One end of a thin steel sealing band has to be kept taut with about 25 N while it stretches, settles and warms. This slide carries that end; 600 a year. Heights are from the axis body's underside. It moves along the band in a T-shaped way of an aluminium block: 52.2 wide between rounded ends from 50 to 54.2 high, 46.2 wide above that, and 12.5 long, closed at the outer end by a plate. Two coil springs, 5 across, push it outward, 16 to each side of the middle and 56.3 high. A clamp bar holds the band on its top with two M3 screws, 40 apart. Beside it lie extruded covers, nominally 60.1 high, which can come out a little higher; the clamp is wider than the slide and must never press the band onto them.

The springs push 4 mm below the band's pull, so the slide wants to tip. A foot 52 wide and 4 thick under the way's lips holds it down, with 0.2 mm of play. The body above is 46 wide, and the slide is 9.5 long in 12.5, which gives 1.5 mm each way from the middle. Warming by 40 °C shifts the band only about 0.3 mm against the aluminium body.

The top stands at 60.4, 0.3 above the covers, so the clamp bears on the slide even beside a cover that came out high.

I mill the T from 6061-T6. Plain aluminium would gall on aluminium, so it is hard anodised. The M3 threads run through the full 10.4 mm height, and two pockets 2.5 deep in the inner face keep the springs in place.

The part in OpenSCAD (millimetres):

```openscad
// Band tensioner. A T-shaped slide, greased on fitting; x runs inward from the body's end, and the end plate keeps it in.

$fn = 96;

RECESS_Z = 60.1;
SLOT_W = 47;
TONGUE_W = SLOT_W - 1;
CLAMP_L = 10;
CLAMP_HOLE_Y = 20;
SLIDE_L = 9.5;
SLIDE_W = 52;
SLIDE_Z = 50;
SLIDE_FOOT = 4;
SLIDE_TRAVEL = 1.5;
SLIDE_RISE = 0.3;
SLIDE_TOP = RECESS_Z + SLIDE_RISE;
SPRING_BORE = 5.4;
SPRING_X = 8.5;
SPRINGS = [for (s = [-1, 1]) [s * 16, 56.3]];
CLAMP_THREADS = [for (s = [-1, 1]) [CLAMP_L / 2, s * CLAMP_HOLE_Y]];

back = SLIDE_TRAVEL + SLIDE_L;
eps = 0.01;

module slab(length, width, z0, z1) {
    translate([SLIDE_TRAVEL, -width / 2, z0])
        cube([length, width, z1 - z0]);
}

module slide() {
    difference() {
        union() {
            slab(SLIDE_L, SLIDE_W, SLIDE_Z, SLIDE_Z + SLIDE_FOOT);
            slab(SLIDE_L, TONGUE_W, SLIDE_Z, SLIDE_TOP);
        }
        for (p = CLAMP_THREADS)
            translate([p[0], p[1], SLIDE_Z - eps])
                cylinder(d = 3, h = SLIDE_TOP - SLIDE_Z + 2 * eps);
        for (p = SPRINGS)
            translate([SPRING_X, p[0], p[1]])
                rotate([0, 90, 0])
                    cylinder(d = SPRING_BORE, h = back - SPRING_X + eps);
    }
}

slide();
```
